Bare nickel-plated strips at up to 29.4 V lie on both end faces of a battery pack, and each face needs insulating before the pack goes into its box. Measured from the centre of a face of 140.4 x 81 mm, the strips reach 65.4 mm sideways and 36 mm up and down. Plastic lips between them stand 1.3 mm proud. The box's ribs stop 0.6 mm in front of those lips. A 2.6 mm lead is soldered to the end strip 59.4 mm to the right, seen from outside the pack, and 26.5 mm up, and it bends toward the middle as it leaves over the top edge. The annual quantity is 40,000.

Only a thin sheet fits in 0.6 mm, so this is self-adhesive fish paper, a tough insulating card, 0.5 mm thick. It sticks to the lips and spans the sunk strips. A steel-rule die cuts it in one stroke, which costs far less than a moulded cover.

It measures 138 x 78 mm. Apart from a notch for the lead, that covers the strips with 3 mm to spare above and below and 3.6 mm at the sides, and stays within the face's width and height, so that it doesn't rub when the pack slides in.

The notch, 16 x 16 mm in the top edge, lets the lead out. It reaches 12.4 mm from the solder joint toward the middle, where the lead bends, and only 3.6 mm the other way. It also leaves 9.6 x 13 mm of the live end strip bare round the joint, so the cover alone doesn't insulate the face. Before it is stuck on, the joint is therefore covered with a 20 x 20 mm patch of 0.06 mm polyimide tape, centred on the lead and reaching from 19 to 39 mm up. The tape is pressed down close round the lead, so that it doesn't lift the paper. That takes about 4 mm of its width, and the other 16 mm still cover the 12 mm strip. The model below shows the paper alone. Tape and paper together are 0.56 mm thick, which still fits in the 0.6 mm. All corners have a 1 mm radius, against tearing.

The part in CadQuery (millimetres):

```python
"""Pack cover."""

import cadquery as cq

CELL_PITCH = 19.8
SERIES = 7
PAPER_T = 0.5
END_COLUMN = CELL_PITCH * (SERIES - 1) / 2
PACK_COVER = [(-69, -39), (69, -39), (69, 39), (END_COLUMN + 3.6, 39), (END_COLUMN + 3.6, 23), (END_COLUMN - 12.4, 23), (END_COLUMN - 12.4, 39), (-69, 39)]
PAPER_R = 1
points = PACK_COVER     # polyimide tape, laid on first, insulates the joint in the notch

result = (
    cq.Workplane("XY")
    .polyline(points)
    .close()
    .extrude(PAPER_T)
    .edges("|Z")
    .fillet(PAPER_R)
)
```
